- Carries one flight pack on top of a drone. There is one on the right and one on the left, and a single part for both is wanted.
- Datum: the tray's centre, x outwards on the right side, y to the rear.
- Posts below, M3: (±29.5, 0) and (0, ±49).
- Pack: 48 wide, 135 long, 0.75 kg, from y = -73.5 to 61.5, on a 2 mm pad. Two straps, 25 wide and 1.5 thick, pass round it at y = ±25.
- A 2 mm key must reach screws below at (11.8, 55), (15.3, -44.9), (19.2, -38.1), (4.8, -63.1) and (0.8, -69.9). On the left side x is reversed.
- Room: another post begins at x = -38, y = 0.
- Load: 24 N at full thrust, without payload.
- 300 a year.

A flat plate does the job, milled from 2 mm phenolic laminate: 71 mm wide, 154 mm long, with 8 mm corners. Over the middle 76 mm each side is drawn in by 1.5 mm, which leaves 4 mm to the neighbouring post.

Four slots, 3 x 29 mm, lie just outside the pack at x = ±26.5, so the straps pull almost straight down. The two screws at the ends are under the pack and are countersunk flush. The two at the sides are outside it and have plain holes.

For one part to serve both sides, the key holes are mirrored. Three screws get a 3.4 mm hole on each side of the centre line. The other two are reached through the middle one of three windows at the end. The same windows at the other end, and two larger ones of 34 x 32 mm under the pack, take out mass.

The part in build123d (millimetres):

```python
"""Battery tray."""

from build123d import *

CLEAR = {2: 2.4, 2.5: 2.9, 3: 3.4}
SINK = {2: 4.5, 2.5: 5.6, 3: 6.7}
BOOM_BEARINGS = (90, 210, 330)
LUG_SCREW = 18.4
ROOT_R, ROOT_SCREW = 108, 10.5
SHEET = 2
WINDOW_R = 2.5
BAYS = (270, 30, 150)  # between the booms: front, rear right, rear left
POST_R = 110
TRAY_X, TRAY_W, TRAY_L, TRAY_R, TRAY_WAIST = 83.5, 71, 154, 8, (1.5, 76)
TRAY_SIDE_POSTS, TRAY_END_POSTS = ((29.5, 0), (-29.5, 0)), ((0, 49), (0, -49))
TRAY_END_WINDOWS, TRAY_END_WINDOW, TRAY_END_Y = 3, (16, 14), 64.5
TRAY_END_PITCH = 20.5
TRAY_WINDOW, TRAY_WINDOW_Y = (34, 32), 21
STRAP_Y = 25
STRAP_SLOT = (3, 29)
STRAP_SLOT_X = 26.5


def turned(point, angle):
    return Vector(*point).rotate(Axis.Z, angle)


def rounded(points, radius):
    """A polygon with round corners."""
    area = sum(a[0] * b[1] - a[1] * b[0] for a, b in zip(points, (*points[1:], points[0])))
    with BuildSketch(mode=Mode.PRIVATE) as shape:
        Polygon(*(points if area > 0 else points[::-1]), align=None)
        fillet(shape.vertices(), radius)
    return shape.sketch


HUB_POSTS = [turned((POST_R, 0), a) for a in BAYS]
ROOT_SCREWS = [turned((ROOT_R, s * ROOT_SCREW), a) for a in BOOM_BEARINGS for s in (1, -1)]
ROOT_KEYS = [turned((ROOT_R, s * LUG_SCREW), a) for a in BOOM_BEARINGS for s in (1, -1)]  # a key reaches the root clamps' screws in the closed hub
TRAY_KEYS = [(s * (p.X - TRAY_X), p.Y) for p in (HUB_POSTS[1], ROOT_SCREWS[4], ROOT_KEYS[4]) for s in (1, -1)]

x, y, (deep, long) = TRAY_W / 2, TRAY_L / 2, TRAY_WAIST
side = [(x, -y), (x, -long / 2 - 4), (x - deep, -long / 2), (x - deep, long / 2), (x, long / 2 + 4), (x, y)]
with BuildPart() as tray:
    with BuildSketch():
        add(rounded(side + [(-a, -b) for a, b in side], TRAY_R))
        with GridLocations(2 * STRAP_SLOT_X, 2 * STRAP_Y, 2, 2):
            SlotOverall(STRAP_SLOT[1], STRAP_SLOT[0], rotation=90, mode=Mode.SUBTRACT)
        with GridLocations(TRAY_END_PITCH, 2 * TRAY_END_Y, TRAY_END_WINDOWS, 2):
            RectangleRounded(*TRAY_END_WINDOW, WINDOW_R, mode=Mode.SUBTRACT)
        with GridLocations(0, 2 * TRAY_WINDOW_Y, 1, 2):
            RectangleRounded(*TRAY_WINDOW, 2 * WINDOW_R, mode=Mode.SUBTRACT)
    extrude(amount=SHEET)
    with Locations(*TRAY_SIDE_POSTS, *TRAY_KEYS):
        Hole(CLEAR[3] / 2)
    with Locations(*[(*p, SHEET) for p in TRAY_END_POSTS]):  # flush under the pack
        CounterSinkHole(CLEAR[3] / 2, SINK[3] / 2, counter_sink_angle=90)

result = tray.part
```
